Between motor and thrust bearing in a gripper drive, a small planetary gear needs its fixed outer member held. Datum: the bearing's face; depths run toward the motor.

- Bearing: outer ring from 47.3 to 60 mm diameter; its inner ring turns and mustn't be touched. It pushes toward the motor with up to 10 kN.
- Hull bore: 73.2 mm, down to a shoulder that is level with the bearing's face and takes the screws.
- Motor frame: flat against this piece at 9.1 mm. Eight M2.5 screws on a 68.4 mm circle run through to the hull.
- Ring gear: steel, 62.04 mm outside, from 4.1 to 9.1 mm, with a 2.1 mm hole at 28.9 mm radius. Torque up to 6.5 N m.
- A 42 mm plate turns inside, from 0 to 4.3 mm.
- A 1.5 mm sensor lead passes at 33.2 mm radius, midway between two screws.
- Dry air, warmed by the motor. 100 a year.

One ring does two jobs: it holds the ring gear and clamps the bearing. I turn it from 7075-T6, with the gear's seat and the outside pilot in one chucking so that they run true to each other, then drill it and give it a clear anodise.

A lip with a 50 mm bore bears on the bearing's outer ring only and leaves 4 mm round the turning plate. It is 4.1 mm thick, and 10 kN spread over it is about 13 MPa.

The lip stands proud of the face round it, so that the screws press it on the bearing first. A flat face would meet the hull's shoulder at the same level, and a bearing is made to its nominal width or under, which can leave it about 0.1 mm loose. I therefore set the face outside the lip back 0.02 mm more than the bearing is measured to sit below the shoulder; it is drawn at 0.12 mm, for a bearing that sits 0.1 mm low. The step is at 59.4 mm diameter, so the lip enters the bearing's 60 mm seat with 0.3 mm to spare all round.

The ring gear is pressed into a 62 mm seat with 0.04 mm of interference. Aluminium grows more than steel, so the fit would vanish about 57 K above assembly temperature and slip before that. A 2 mm dowel in the lip therefore keys the gear. Taking 6.5 N m alone, it carries 225 N, or 72 MPa in shear. A 2.2 mm hole passes the sensor lead.

CAD program (build123d, mm):

```python
"""Gear housing. Holds the ring gear, and clamps the thrust bearing's outer ring.

The bearing's face is at z = 50, and depths from it run toward -z.
The classes also describe parts that aren't shown; this part takes only the jaw drive's seat_r from them.
"""

import math
from dataclasses import dataclass
from build123d import *

THIN = 17
END_WALL = 5.5


@dataclass(frozen=True)
class Size:
    """One diameter of housing."""
    name: str
    r: float

    mouth_r = property(lambda s: s.r - 1.8)
    thread_r = property(lambda s: s.r - 2)
    bore_r = property(lambda s: s.r - 3)
    room_r = property(lambda s: s.bore_r - SHOULDER_W)
    bearing_r = property(lambda s: s.bore_r - BEARING_W)
    spigot_r = property(lambda s: s.r - 3.2)
    spigot_thread_r = property(lambda s: s.r - 3.5)
    spigot_land_r = property(lambda s: s.r - 4.5)
    spigot_bore_r = property(lambda s: s.r - 7.4)
    seam_cord = property(lambda s: 2 * s.r - 6)  # bores of its O-rings
    spigot_cord = property(lambda s: 2 * s.r - 12)
    wide_face = property(lambda s: THIN + SEAM - s.r)  # y of a wide drum's mouth
    thin_face = property(lambda s: s.r - THIN)
    depth = property(lambda s: s.r - s.wide_face - END_WALL)  # of the bore in a wide drum


@dataclass(frozen=True)
class Gear:
    """One size of strain wave set, and the hub and seal track that go with it."""
    name: str
    size: int
    r: float
    w: float
    pcr: float
    flex_r: float
    boss_z: float  # the flexspline's output face
    boss_r: float
    boss_t: float
    boss_pcr: float
    boss_screw: int
    boss_screw_l: int
    hub_pcr: float
    hub_screws: int
    track_r: float

    pilot_r = property(lambda g: g.boss_r / 2)
    clamp_z = property(lambda g: g.boss_z + g.boss_t + CLAMP_T)
    end_z = property(lambda g: SPLINE_Z + g.w)
    face_z = property(lambda g: g.end_z - 1)  # where wave generator and rotor shaft meet
    seal_r = property(lambda g: g.track_r + SEAL_H)
    scraper_r = property(lambda g: g.track_r + SCRAPER_H)
    sleeve_cord = property(lambda g: 2 * g.track_r - 3)  # bore of the sleeve's O-ring


@dataclass(frozen=True)
class Motor:
    """One frameless motor."""
    name: str
    r: float
    stack: float
    air_r: float
    bore_r: float
    turns: float  # height of the end turns
    rim: float
    torque: float


@dataclass(frozen=True)
class Drive:
    """A motor and a gear in a housing. z runs from the housing's mouth into the housing."""
    name: str
    size: Size
    gear: Gear
    motor: Motor
    seat_r: float  # the bore round the motor cup's flange
    cup_z: float
    seat_z: float  # the back of that flange, which stands on a full shoulder of the housing

    front = property(lambda k: k.name if k.size is LARGE else k.size.name)  # the small housings share seam ring, hub and carrier
    core = property(lambda k: k.name if k.motor is FLAT_MOTOR else k.gear.name)  # a wire tube is as long as its gear and motor
    room_r = property(lambda k: k.seat_r - SHOULDER_W)
    stack_z = property(lambda k: k.gear.end_z + 5.7)
    stack_end = property(lambda k: k.stack_z + k.motor.stack)
    cup_r = property(lambda k: k.motor.r + CUP_WALL)
    rim_z = property(lambda k: k.stack_end + 1.5)
    floor_z = property(lambda k: k.stack_end + MAGNET_OVER + 0.5)
    roof_z = property(lambda k: k.stack_end + k.motor.turns + 0.6)  # of the spokes over the end turns
    board_z = property(lambda k: k.floor_z + CUP_FLOOR + POST_H)
    front_bearing_z = property(lambda k: k.gear.face_z + 3.5)
    rear_bearing_z = property(lambda k: k.stack_end + MAGNET_OVER - ROTOR_BEARING_W)
    magnet_z = property(lambda k: k.board_z - 1.4 - MAGNET_T)
    slip_z = property(lambda k: k.magnet_z - 1)
    key_z = property(lambda k: k.seat_z + KEY_L)


LARGE, SMALL = Size("Large", 46), Size("Small", 41)
GEAR_20 = Gear("Small", 20, 35, 7.5, 31, 25.2, 0.7, 16, 4.3, 12, 5, 12, 21.5, 6, 29)
SMALL_MOTOR = Motor("Small", 30, 10, 21.5, 16.5, 4.5, 1.8, 0.5)
FLAT_MOTOR = Motor("Flat", 35, 7, 25.5, 20, 5, 2, 0.52)
JAW_DRIVE = Drive("Jaw", SMALL, GEAR_20, SMALL_MOTOR, 36.6, 27.1, 30.1)  # its seat_r is the radius of the hull's bore
SEAM = 3
FIT = 0.02
LEAD_IN = 0.4
BEARING_W = 8
SEAL_H = 2.5
SCRAPER_H = 3.5
SPLINE_Z = 22
CLAMP_T = 1.5
MAGNET_OVER = 2
ROTOR_BEARING_W = 4
CUP_WALL = 1.6
CUP_FLOOR = 1.7
SHOULDER_W = 1.4
KEY_L = 6.8
POST_H = 2.6
MAGNET_T = 3.5
JAW_MOTOR_Z = 40.9
GEAR_W = 9.1
GEAR_SCREWS = 8
GEAR_PCR = 34.2
RING_R = 31
RING_W = 5
GEAR_LIP_R = 25
GEAR_STEP_R = 29.7  # the lip enters the bearing's seat in the hull
GEAR_SET_BACK = 0.12  # of the face outside the lip, for a bearing 0.1 below the shoulder; turned to 0.02 more than is measured
RING_PIN_PRESS = 1.98
RING_PIN_AT = (28.9, 0)
THRUST_Z = JAW_MOTOR_Z + GEAR_W
SENSOR_WAY_D, SENSOR_WAY_ANGLE, SENSOR_WAY_R = 2.2, 112.5, 33.2  # for its lead, past the gear
CLEARANCE = {2: 2.2, 2.5: 2.7, 3: 3.4, 4: 4.5, 5: 5.5, 6: 6.6, 8: 8.4, 10: 10.5}
DOWN = (Align.CENTER, Align.CENTER, Align.MAX)


def polar(r, angle):
    return r * math.cos(math.radians(angle)), r * math.sin(math.radians(angle))


def circle_of(r, count, start=0):
    return [polar(r, start + k * 360 / count) for k in range(count)]


def chamfered(corners):
    """The points of a closed section; a third number on a corner is its chamfer."""
    points = []
    for k, corner in enumerate(corners):
        here = Vector(corner[:2])
        ways = [(Vector(corners[(k + step) % len(corners)][:2]) - here).normalized() for step in (-1, 1)]
        points += [tuple(here + way * corner[2])[:2] for way in ways] if len(corner) > 2 else [corner]
    return points


def turned(corners):
    """A section of (radius, z) corners, revolved about z."""
    with BuildPart() as part:
        with BuildSketch(Plane.XZ) as section:
            with BuildLine():
                Polyline(*chamfered(corners), close=True)
            make_face()
        revolve(section.sketch, axis=Axis.Z)
    return part.part


def holes(plane, points, d, depth, pilot=None):
    """Holes against the plane's normal; pilot is the (diameter, depth) of the drill under a thread or counterbore."""
    with BuildPart() as cut:
        with Locations(plane), Locations(*points):
            Cylinder(d / 2, depth, align=DOWN)
            if pilot:
                Cylinder(pilot[0] / 2, pilot[1], align=DOWN)
    return cut.part


def facing(z, up=True):
    return Plane((0, 0, z), (1, 0, 0), (0, 0, 1 if up else -1))


def gear_points():
    return circle_of(GEAR_PCR, GEAR_SCREWS)


def gear_housing_section():
    r, seat, face = JAW_DRIVE.seat_r - FIT, JAW_MOTOR_Z + RING_W, THRUST_Z - GEAR_SET_BACK
    return [(RING_R, JAW_MOTOR_Z, 0.3), (r, JAW_MOTOR_Z, 0.3), (r, face, LEAD_IN), (GEAR_STEP_R, face), (GEAR_STEP_R, THRUST_Z),
            (GEAR_LIP_R, THRUST_Z), (GEAR_LIP_R, seat), (RING_R, seat)]


with BuildPart() as part:
    add(turned(gear_housing_section()))
    add(holes(facing(THRUST_Z), gear_points(), CLEARANCE[2.5], GEAR_W), mode=Mode.SUBTRACT)
    add(holes(facing(THRUST_Z), [polar(SENSOR_WAY_R, -SENSOR_WAY_ANGLE)], SENSOR_WAY_D, GEAR_W), mode=Mode.SUBTRACT)
    add(holes(facing(THRUST_Z), [RING_PIN_AT], RING_PIN_PRESS, GEAR_W - RING_W), mode=Mode.SUBTRACT)

result = part.part
```
